Behind the rear panel of a robot's base, this piece holds the two sockets into which the control cabinet's cables plug. Datum: the cable gland's axis at the panel's rear face; distances inward and up, mm.
- Gland: M32 thread through the panel, ending 9 inward; its lock nut is 36 wide and 5 thick.
- Four 7.5 mm cables leave the gland and must bend to the plugs.
- Sockets: snap into sheet up to 2 thick, openings 27 x 14 for power and 27 x 12 for signals. With plugs latched they reach 16 toward the gland and 12 away from it.
- Room: 70 inward including the sockets; a floor plate lies 27 below the axis, and to one side a rib of the base stands 21.0 from the axis at its own height, and 20.7 at 20 above it.
- Load: plugging by hand. Dry, indoors.
- 3,000 a year.

The gland's own nut can hold the bracket, so it needs no screws. It is a U of 1.9 mm DC01, 40 mm wide, laser cut, bent and zinc plated.

One leg has a 32.4 mm hole and lies under the nut. The other stands 50 mm inward and carries the sockets one above the other, power below. That distance leaves 26 mm between the gland's end and the plugs for the cables to bend. The sockets end 63 mm inward, within the 70 mm.

The U's floor runs 25 mm under the gland's axis, 2 mm clear of the floor plate. The nut sets that depth: its corners sweep 20.8 mm from the axis, and the bend's inner radius begins at 21.2 mm. With the floor 2 mm higher, the bend would begin at 19.2 mm, and the nut would jam on it before it clamped the leg. A web of 5 mm separates the two openings, which have 0.4 mm of play for the latches.

The round hole leaves only 3.8 mm at each side of the leg, and only the nut's grip keeps the bracket from turning. That is enough for plugging by hand. The bracket must be held square while the nut is tightened, as its edge passes the base's rib with only 0.7 mm. A corner of the nut that points at the rib would pass it with only 0.2 mm, which the gland's play in its hole can use up. So the nut is held with a flat toward the rib, which leaves 3 mm, and the gland is turned to tighten it.

The model, in CadQuery:

```python
"""Socket bracket.

The origin is at the panel's rear face, 32 mm under the gland's axis; inward is -x, and z points up.
"""

import cadquery as cq

SHEET = 1.9
PANEL_GLAND = (9.5, 32)
GLAND_THREAD = 32
INLET_X = -50
INLET_HALF = 20
INLET_LENGTH = 27
INLET_LINE = [(-SHEET / 2, 52), (-SHEET / 2, 8), (INLET_X, 8), (INLET_X, 53)]  # the floor is low enough for the nut's corners to clear the bend
INLETS = [(23.5, 14), (42, 12)]  # height of the middle, and width: 3 x 6 poles at 4.2 mm, and 4 x 10 at 2.5 mm

(front, front_top), (_, floor), _, (back, back_top) = INLET_LINE
half = SHEET / 2

bracket = (
    cq.Workplane("XZ")
    .polyline([
        (front + half, front_top),
        (front + half, floor - half),
        (back - half, floor - half),
        (back - half, back_top),
        (back + half, back_top),
        (back + half, floor + half),
        (front - half, floor + half),
        (front - half, front_top),
    ])
    .close()
    .extrude(INLET_HALF, both=True)
)
# bends with inside radii of one thickness
bracket = bracket.edges("|Y").edges(">>Z[1]").fillet(SHEET)
bracket = bracket.edges("|Y").edges("<Z").fillet(2 * SHEET)

bracket = bracket.cut(
    cq.Workplane("YZ")
    .center(0, PANEL_GLAND[1])
    .circle(GLAND_THREAD / 2 + 0.2)
    .extrude(-SHEET)
)
for z, width in INLETS:
    bracket = bracket.cut(
        cq.Workplane("YZ", origin=(INLET_X, 0, z))
        .rect(INLET_LENGTH + 0.4, width + 0.4)
        .extrude(SHEET, both=True)
    )

result = bracket
```
